To float, a pool robot fills chambers with air. The two at the rear must each lift at least 5 N, and one shape should serve left and right. Each stands on two bosses of the deck; from the chamber's middle, seen from the robot's nose, these lie 16 mm to the left and 55 mm fore and aft, with their tops at the chamber's foot. The room is 72 wide, 120 long and 110 high. A hose of 4 mm bore from the air pump arrives from the tail side and must be able to draw out nearly all the air. Water enters and leaves through a separate floor at the foot, so the pressure is balanced. 200,000 a year, for chlorinated water.

With the pressure balanced, the chamber needs tightness more than strength. HDPE suits: it shrugs off chlorine and lets the floor be welded in.

I mould it as a bell, 68 × 100 × 108 mm with 2 mm walls, open below. The core then leaves through the foot, and the sides lean by only 0.6°. Inside, about 63 × 95 × 104 mm is free, or 0.62 l, which lifts 6.1 N.

The hose spigot sits on the tail end at 103.5 mm, just under the roof, so little air stays behind when the pump draws. It has a 2.4 mm bore and a barb of 5 mm for the 4 mm hose. Two slides form the barb and a pin the bore.

Two lugs at the foot, 2.5 thick, take the screws. The lift of 6.1 N acts 16 mm beside their screws, so it also tries to tip the chamber over the bosses' rims, 3.2 mm beyond the screws' axes. Each screw thus holds 6.1 × 19.2 / 3.2 / 2, or about 18 N, which is little for a 2.9 mm tapping screw. The twist stresses each lug, 8 mm wide, by about 4 MPa, which HDPE bears. They lie in line fore and aft, and the chamber is fitted the same way round on both sides.

The part in build123d (millimetres):

```python
"""Rear chamber. Air goes in under the roof; the water leaves by the vent in the floor."""

import math
from build123d import *

WALL = 2.5
RIB_DRAFT = 0.6
SMALL, LARGE = 2.9, 3.5  # the two tapping screws
CLEAR = {SMALL: 3.3, LARGE: 3.9}
REAR_CHAMBER = (68, 100, 108)
REAR_PORT_Z = 103.5
REAR_LUG_X = -16
CHAMBER_WALL = 2
CHAMBER_R = 5
AIR_HOSE = (4, 6.5, 10)
SPIGOT = 9
CUT = Mode.SUBTRACT


def spot(axis, u, v, w):
    """The point (u, v) of a sketch that lies at w along the axis: x has (y, z), y has (x, z), z has (x, y)."""
    return Vector({"x": (w, u, v), "y": (u, w, v), "z": (u, v, w)}[axis])


def rounded(points, radii, close):
    """Straight runs through the points, with an arc at each corner that has a radius."""
    stops = []
    for k, (p, r) in enumerate(zip(points, radii)):
        if not r:
            stops.append((p, None, p))
            continue
        a, b = (points[k - 1] - p).normalized(), (points[(k + 1) % len(points)] - p).normalized()
        half = math.acos(a.dot(b)) / 2
        stops.append((p + a * (r / math.tan(half)), p + (a + b).normalized() * (r / math.sin(half) - r), p + b * (r / math.tan(half))))
    edges = []
    for k, (start, middle, end) in enumerate(stops):
        if middle is not None:
            edges.append(Edge.make_three_point_arc(start, middle, end))
        if (close or k + 1 < len(stops)) and (stops[(k + 1) % len(stops)][0] - end).length > 1e-6:
            edges.append(Edge.make_line(end, stops[(k + 1) % len(stops)][0]))
    return Wire(edges)


def outline(axis, corners, w, grow=0):
    """A closed sketch through corners (u, v[, radius]), offset outward by grow."""
    flat = [Vector(*c[:2]) for c in corners]
    hand = math.copysign(1, sum(a.cross(b).Z for a, b in zip(flat, flat[1:] + flat[:1])))
    points, radii = [], []
    for k, corner in enumerate(corners):
        a, b = (flat[k] - flat[k - 1]).normalized(), (flat[(k + 1) % len(flat)] - flat[k]).normalized()
        p = flat[k] + (a + b).cross(Vector(0, 0, hand)) * (grow / (1 + a.dot(b)))
        points.append(spot(axis, p.X, p.Y, w))
        radii.append(max(corner[2] + grow * math.copysign(1, a.cross(b).Z * hand), 0.3) if len(corner) > 2 and corner[2] else 0)
    return rounded(points, radii, True)


def rect(w, h, r=0, at=(0, 0)):
    return [(at[0] + u * w / 2, at[1] + v * h / 2, r) for u, v in ((-1, -1), (1, -1), (1, 1), (-1, 1))]


def lean(length, degrees):
    return abs(length) * math.tan(math.radians(degrees))


def pad(axis, corners, start, end, draft=0, grow=0):
    """The sketch extruded from start to end; it narrows on the way by the draft, or widens if that is negative."""
    if not draft:
        return Solid.extrude(Face(outline(axis, corners, start, grow)), spot(axis, 0, 0, end - start))
    return Solid.make_loft([outline(axis, corners, start, grow), outline(axis, corners, end, grow - lean(end - start, draft))], True)


def peg(axis, at, start, end, d, draft=0):
    """A circle extruded likewise."""
    plane = Plane(spot(axis, *at, start), z_dir=spot(axis, 0, 0, end - start))
    if not draft:
        return Solid.make_cylinder(d / 2, abs(end - start), plane)
    return Solid.make_cone(d / 2, d / 2 - lean(end - start, draft), abs(end - start), plane)


def turned(profile):
    """The sketch (r, z[, radius]) revolved about z."""
    return Solid.revolve(Face(outline("y", profile, 0)), 360, Axis.Z)


def spigot(axis, at, root, way, hose=AIR_HOSE):
    """A barbed spigot for the hose."""
    d = hose[0] / 2
    shape = turned([(0, -1), (d + 0.1, -1), (d + 0.1, SPIGOT - 4), (d + 0.5, SPIGOT - 4), (d - 0.1, SPIGOT), (0, SPIGOT)])
    return Plane(spot(axis, *at, root), z_dir=spot(axis, 0, 0, way)) * shape


def chamber_lugs(at):
    return [(at[0] + REAR_LUG_X, at[1] + s * (REAR_CHAMBER[1] / 2 + 5)) for s in (1, -1)]


def bell_shape(size, inset=0):
    return pad("z", rect(*size[:2], CHAMBER_R), -inset, size[2] - inset, RIB_DRAFT, -inset)


REAR_END = REAR_CHAMBER[1] / 2 - lean(REAR_PORT_Z, RIB_DRAFT)

size, port = REAR_CHAMBER, (0, REAR_PORT_Z)
with BuildPart() as chamber:
    add([bell_shape(size), pad("z", rect(8, size[1] + 19, 3, (REAR_LUG_X, 0)), 0, WALL), spigot("y", port, REAR_END, 1)])
    add([bell_shape(size, CHAMBER_WALL), peg("y", port, REAR_END - 4, REAR_END + 12, 2.4), *(peg("z", at, 0, 3, CLEAR[SMALL]) for at in chamber_lugs((0, 0)))], mode=CUT)

result = chamber.part
```
